- In a dead-weight hardness tester, seven brass discs rest on this part, which is fixed to a thin upright shaft. A lever lifts and lowers the whole through a cross pin.
- Datum: the face that the discs stand on. Depths count downward.
- Shaft 3.95 mm. The lowest disc has a 4.4 mm bore and is 28 mm across.
- Cross pin 2 mm, 16 mm long, at 19.5 mm, through part and shaft. It lies in a vee of the lever.
- The lever's eye, a 10 mm hole, surrounds the part from 19 to 26 mm.
- A cup with a bore of at least 23 mm rises and falls round the upper part.
- The chassis lies at 29 mm; the shaft falls by up to 2.2 mm.
- Load: up to 9.81 N.
- Shaft (9.5 g), pin (0.24 g) and this part must weigh 14.3 g together, within 0.15 g.
- Yearly need: 400. Used dry.

This collar is itself part of the smallest test force, so it has to weigh 14.3 - 9.5 - 0.24, or about 4.5 g. Its 1.68 cm³ give that in aluminium; the same shape in steel would weigh 13 g.

It is turned from bar, reamed, parted off and faced square, because the discs stack on that face. The flange is 14 mm across, a broader seat than the 8 mm stem would give, and it keeps 4.5 mm from the cup's bore. Its thickness of 7.6 mm is what trims the mass: each millimetre is 104 mm³, or 0.28 g, so ordinary turning tolerance stays far inside 0.15 g.

The stem runs down 24 mm in all, 8 mm across, with 1 mm all round in the lever's eye. At the lowest point it is still 2.8 mm above the chassis. The 4 mm bore slips over the shaft, and the cross pin, pressed through both, fixes the height.

The part in build123d (millimetres):

```python
"""Weight collar. The weights stack on its flange, whose thickness brings the shaft to 14.3 g. z = 0 is the stem's foot and z points up; the datum, the face under the weights, is at z = 24."""

from build123d import *

RIGHT = (1, 0, 0)
DOWN = (0, 0, -1)
UP = (0, 0, 1)
ORIGIN = (0, 0, 0)
COLLAR_TOP = 488
SHAFT_BUSH = (4, 8, 8)
COLLAR_D, COLLAR_FOOT, COLLAR_FLANGE, CROSS_PIN, CROSS_PIN_Z = 8, 464, (14, 7.6), 2, 468.5
LOW = (Align.CENTER, Align.CENTER, Align.MIN)


def at(point, way=UP, x=None):
    """The place at a point, with its z axis along way."""
    return Plane(point, x_dir=x, z_dir=way).location


def boss(d, length, points=(ORIGIN,), way=UP, mode=Mode.ADD):
    with Locations(*[at(p, way) for p in points]):
        Cylinder(d / 2, length, align=LOW, mode=mode)


def drill(d, depth, points=(ORIGIN,), way=UP):
    boss(d, depth, points, way, Mode.SUBTRACT)


length = COLLAR_TOP - COLLAR_FOOT
with BuildPart() as part:
    boss(COLLAR_D, length)
    boss(*COLLAR_FLANGE, [(0, 0, length)], DOWN)
    drill(SHAFT_BUSH[0], length)
    drill(CROSS_PIN, COLLAR_D, [(-COLLAR_D / 2, 0, CROSS_PIN_Z - COLLAR_FOOT)], RIGHT)

result = part.part
```
